On the side of a moving carriage we need a box where a flat cable band ends. x is from the carriage's middle, y from the guide's, z from the granite.

The carriage's face is at y −57.5, with M3 threads at x −42 and −11, z 49. From the same face come an air barb (x −22, z 49, 7 mm hexagon, 8 mm long) and the motor leads (x −35.5, z 53.5, a bundle of up to 3.7 mm from a 4.5 mm hole). The sensor's lead rises from below at x −56 to −51, against that face.

The band comes from +x, centred on y −77.5. It is 22 mm wide, with 3.6 mm cables and a 4 mm hose, and must be gripped near x 0, under a lid. The box holds two plug pairs and an M3 earth terminal. Payload plates, bolted to the carriage, lie over it at z 60. Keep above z 40 and inside y −100. The lid comes off for service. Build 300 a year.

A light box with a solid clamping rib is milled from 6061-T6 and anodised; 300 a year do not pay for a die. It spans z 44 to 56.3, which leaves 3.7 mm for the lid under the payload plates.

The rib at the +x end is 8 mm long. Its notch is 22.4 mm wide and 3.4 mm deep, so the lid squeezes the cables by 0.2 mm and the hose by 0.6 mm.

The wall against the carriage is 5.5 mm thick and carries the two M3 screws. Elsewhere weight counts: the floor is 1.5 mm, and the outer wall thins to 2 mm beside the plugs. Notches in the carriage side let the barb, motor leads and sensor lead in.

An earth boss is 4.5 mm thick with the floor, so its M3 thread has more depth than the floor would give. If the box were anodised all over, the terminal would have no sure path to the carriage, because the film insulates. So the boss's top and the whole face against the carriage are masked before anodising and stay bare. The carriage's designer is asked to leave the carriage bare too wherever the box lies on it, and 1 mm beyond, to x 4 and z 57.3. Bare circles round the screws would not do, because the film around them stands proud and holds the metal apart. Four M2 threads in the long walls and the rib hold the lid.

The part in FreeCAD (millimetres):

```python
"""Cable box."""

import FreeCAD as App
import Part
from FreeCAD import Vector

WIDTH, HEIGHT = 155, 60
PITCH = {2: 0.4, 2.5: 0.45, 3: 0.5, 4: 0.7, 5: 0.8}
THREAD_DEPTH = {2: 6, 2.5: 6, 3: 8, 4: 8, 5: 6}
RUN_OUT = 2  # pitches drilled beyond a blind thread


def row(count, pitch, middle=0):
    return [middle + pitch * (i - (count - 1) / 2) for i in range(count)]


def grid(us, vs):
    return [(u, v) for u in us for v in vs]


def rect(u0, u1, v0, v1, r=0):
    """An outline is a list of corners (u, v, radius)."""
    (u0, u1), (v0, v1) = sorted((u0, u1)), sorted((v0, v1))
    return [(u0, v0, r), (u1, v0, r), (u1, v1, r), (u0, v1, r)]


def centred(length, width, u=0, v=0, r=0):
    return rect(u - length / 2, u + length / 2, v - width / 2, v + width / 2, r)


OPEN = 8  # how far the outline of an open cut runs past its piece
BASE_W = 115
SIDE = BASE_W / 2
CABLE_SIDE = SIDE - WIDTH
GUIDE_TOP = 44
LOOP_Y = (CABLE_SIDE - SIDE) / 2
CLAMP_L = 8  # rib that clamps the band
TABLE = 115
HALF = TABLE / 2
GALLERY_Z = 49
FLANK_ORIFICE_XS = row(5, 22)
FEED_X = FLANK_ORIFICE_XS[1]
HOSE_D = 4
LEAD_X = -35.5
LEAD_Z = 53.5
GROOVE_X = -53.5
GROOVE_W = 5
GROOVE_XS = row(2, GROOVE_W, GROOVE_X)
HOOD_Y = CABLE_SIDE + 1
HOOD_T = 3
HOOD_R = 6
HOOD_TOP = HEIGHT - 0.7  # under the payload face by more than the box can tilt on its screws
BOX_END, BOX_TOP, BOX_FLOOR, BOX_WALL = 3, HOOD_TOP - HOOD_T, GUIDE_TOP + 1.5, 5.5
HOOD_SCREWS = grid((-48.5, -0.5), (-HALF - 3, HOOD_Y + 3))
ROOM_XS, ROOM_YS = (3 - HALF, BOX_END - CLAMP_L), (HOOD_Y + BOX_WALL, -HALF - BOX_WALL)
BOSS_X = -44
BOSS_Y = -82
BOSS_Z = 48.5
CARRIAGE_EARTH = (-48.5, -86.5)
BOX_SCREWS, BOX_HOLE = grid((-42, -11), [GALLERY_Z]), 3.2  # ISO 273 fine
BARB_NOTCH = rect(FEED_X - 5.5, FEED_X + 5.5, -HALF - 10, OPEN - HALF, 3.5)
HEAD_NOTCH = rect(*GROOVE_XS, -HALF - 12, OPEN - HALF, 2.2)
LEAD_NOTCH, LEAD_NOTCH_Z = centred(6, 2 * OPEN, LEAD_X, -HALF - BOX_WALL / 2, 2.5), LEAD_Z - 3
CABLE_D, CLAMP_GAP = 3.6, 3.4
BAND_W = HOSE_D + 5 * CABLE_D
BOX_PLAN = [(-HALF, HOOD_Y, HOOD_R), (BOX_END, HOOD_Y, 0), (BOX_END, -HALF, 0), (-HALF, -HALF, 0)]
BOX_ROOMS = [(rect(ROOM_XS[0], BOSS_X + OPEN, *ROOM_YS, 3.5), BOSS_Z), (rect(BOSS_X, ROOM_XS[1], HOOD_Y + 2, ROOM_YS[1], 3.5), BOX_FLOOR),
             (rect(ROOM_XS[0], BOSS_X + OPEN, BOSS_Y, ROOM_YS[1], 3.5), BOX_FLOOR)]


def clamp_notch(end):
    """Outline of the notch for the band, in a rib that ends at x = end."""
    return centred(CLAMP_L + OPEN, BAND_W + 0.4, end - CLAMP_L / 2, LOOP_Y)


def pad(outline, start, end):
    """Extrudes an outline between two heights and rounds its corners."""
    points = [Vector(u, v, start) for u, v, r in outline]
    solid = Part.Face(Part.makePolygon(points + points[:1])).extrude(Vector(0, 0, end - start))
    for u, v, r in outline:
        if r:
            middle = Vector(u, v, (start + end) / 2)
            solid = solid.makeFillet(r, [e for e in solid.Edges if e.CenterOfMass.distanceToPoint(middle) < 1e-4])
    return solid


def drill(shape, places, d, depth, direction=Vector(0, 0, -1)):
    for place in places:
        shape = shape.cut(Part.makeCylinder(d / 2, depth, place, direction))
    return shape


def tap(shape, places, d, depth=None):
    depth = depth or THREAD_DEPTH[d]
    shape = drill(shape, places, d, depth)
    return drill(shape, places, d - PITCH[d], depth + RUN_OUT * PITCH[d])


# The boss's top and the whole face at y = -HALF are masked before anodising: bare metal earths the carriage
box = pad(BOX_PLAN, GUIDE_TOP, BOX_TOP)
for room, floor in BOX_ROOMS:
    box = box.cut(pad(room, floor, BOX_TOP))
for notch in (BARB_NOTCH, HEAD_NOTCH):
    box = box.cut(pad(notch, GUIDE_TOP, BOX_TOP))
box = box.cut(pad(LEAD_NOTCH, LEAD_NOTCH_Z, BOX_TOP))
box = box.cut(pad(clamp_notch(BOX_END), BOX_TOP - CLAMP_GAP, BOX_TOP))
box = tap(box, [Vector(x, y, BOX_TOP) for x, y in HOOD_SCREWS], 2)
box = tap(box, [Vector(*CARRIAGE_EARTH, BOSS_Z)], 3, BOSS_Z - GUIDE_TOP)
box = drill(box, [Vector(x, -HALF - BOX_WALL, z) for x, z in BOX_SCREWS], BOX_HOLE, BOX_WALL, Vector(0, 1, 0))

result = box.removeSplitter()
Part.show(result)
```
